Riders hold this bar when they don't use a trainer's moving levers, and it reads their pulse. It is mounted in front of them on the upright.

Datum: the upright's axis at the mounting height, on the machine's middle plane.
- Mount: a steel carrier with a 56 mm cylindrical outside, 68 mm tall, leaning 12 degrees forward with the upright.
- Hands: each palm's centre is 109 mm to the side, 233 mm up and 16 mm behind. There the grip leans 28 degrees forward.
- Grips: bought foam tubes, 23 mm bore, stretched on.
- Pulse pads: one at each palm, 94 mm long, on the rider's side. Each has a 7 mm boss, a 2.9 mm screw from the front, and two leads that run inside the bar and out near the mount.
- The moving levers pass 144 mm from the middle.
- Load: 300 N fore or aft on one palm.
- Sweat. 20,000 a year.

One bent tube can hold both hands and hide the leads. I take 25 x 1.5 mm mild steel, which stretches the 23 mm foam tightly and stays 22 mm inside the levers' path.

From a level middle piece the tube turns up at both sides, rises 150 mm leaning 9 degrees back, then bends to 28 degrees forward for the palms. All four bends have a 50 mm radius, two diameters. The last straight is 140 mm long, enough for the 94 mm pad.

The middle is coped 6 mm deep to the carrier and welded all round. With 300 N on one palm the bar is twisted by 68 N m and bent by 27 N m at the wire hole beside the weld: about 120 MPa, half the yield.

Each grip has a 7.5 mm hole for the pad's boss, a 3.2 mm hole opposite for its screw and a 10 mm hole for the leads. They leave by an 8 mm hole that takes a grommet. Powder coat resists the sweat.

The model, in FreeCAD:

```python
"""Fixed handlebar. The origin is the middle of the bar, 34 mm behind the brief's datum and 7 mm above it; x is forward and z up."""

from math import cos, tan
import FreeCAD as App
import Part
from FreeCAD import Vector

wall, plate = 1.5, 3  # steel tube, steel strip
tube_d = 50
saddle_r = tube_d / 2 + plate
lean = 12
bar_cope = 6
bar_d, bar_r, bar_y, bar_leg, bar_grip, bar_lean, bar_tilt = 25, 50, 109, 150, 157, -9, 28
foam_d = 31
sensor_at = 88
tabs = (-14, 20)

X, Y, Z = Vector(1, 0, 0), Vector(0, 1, 0), Vector(0, 0, 1)


def drill(body, holes):
    """Each hole: where it starts, its direction, diameter and depth."""
    for at, along, d, depth in holes:
        body = body.cut(Part.makeCylinder(d / 2, depth + 1, at - along, along))
    return body


def bent_tube(d, bore, corners, r):
    """A tube along straight lines between the corners, each bent to radius r."""
    edges, start = [], corners[0]
    for a, b, c in zip(corners, corners[1:], corners[2:]):
        u, v = (b - a).normalize(), (c - b).normalize()
        half = u.getAngle(v) / 2
        setback = r * tan(half)
        bend_start, bend_end = b - u * setback, b + v * setback
        middle = b + (v - u).normalize() * (r / cos(half) - r)
        edges += [Part.LineSegment(start, bend_start).toShape(), Part.Arc(bend_start, middle, bend_end).toShape()]
        start = bend_end
    path = Part.Wire([*edges, Part.LineSegment(start, corners[-1]).toShape()])
    along = (corners[1] - corners[0]).normalize()

    def sweep(diameter):
        circle = Part.makeCircle(diameter / 2, corners[0], along)
        circle.rotate(corners[0], along, 45)
        return path.makePipeShell([Part.Wire([circle])], True, False)

    return sweep(d).cut(sweep(bore))


def tilted(at, angle):
    """A placement at a point, turned about y."""
    return App.Placement(at, App.Rotation(Y, angle))


def grip_frame(side):
    """z runs up the fixed grip from its knee, and x forward."""
    return tilted(Vector(0, side * bar_y, 0), bar_lean) * tilted(Vector(0, 0, bar_leg), bar_tilt - bar_lean)


def bar_path(side):
    frame = grip_frame(side)
    return [Vector(0, side * bar_y, 0), frame.Base, frame.multVec(Vector(0, 0, bar_grip))]


def sensor_holes(side, screw_d):
    way = grip_frame(side) * App.Placement(Vector(0, 0, sensor_at), App.Rotation())
    forward = way.Rotation.multVec(X)
    return [(way.multVec(Vector(s * foam_d / 2, 0, z)), forward * -s, d, 8) for s, z, d in ((-1, 0, 7.5), (1, 0, screw_d), (-1, (tabs[0] - tabs[1]) / 2, 10))]


BAR_EXIT = tilted(Vector(0, 20, 0), 35)  # where the pulse wire leaves
upright = tilted(Vector(0, 0, 0), lean)
bar_off = saddle_r + bar_d / 2 - bar_cope  # from the upright's axis; the bar is coped to its bracket and welded all round
bar_holes = [*sensor_holes(-1, 3.2), *sensor_holes(1, 3.2), (BAR_EXIT.multVec(Vector(0, 0, bar_d / 2)), BAR_EXIT.Rotation.multVec(Z) * -1, 8, 6),
             (upright.multVec(Vector(bar_off, 0, -bar_d)), upright.Rotation.multVec(Z), 2 * saddle_r, 2 * bar_d)]

bar = bent_tube(bar_d, bar_d - 2 * wall, bar_path(-1)[::-1] + bar_path(1), bar_r)
result = drill(bar, bar_holes)
Part.show(result)
```
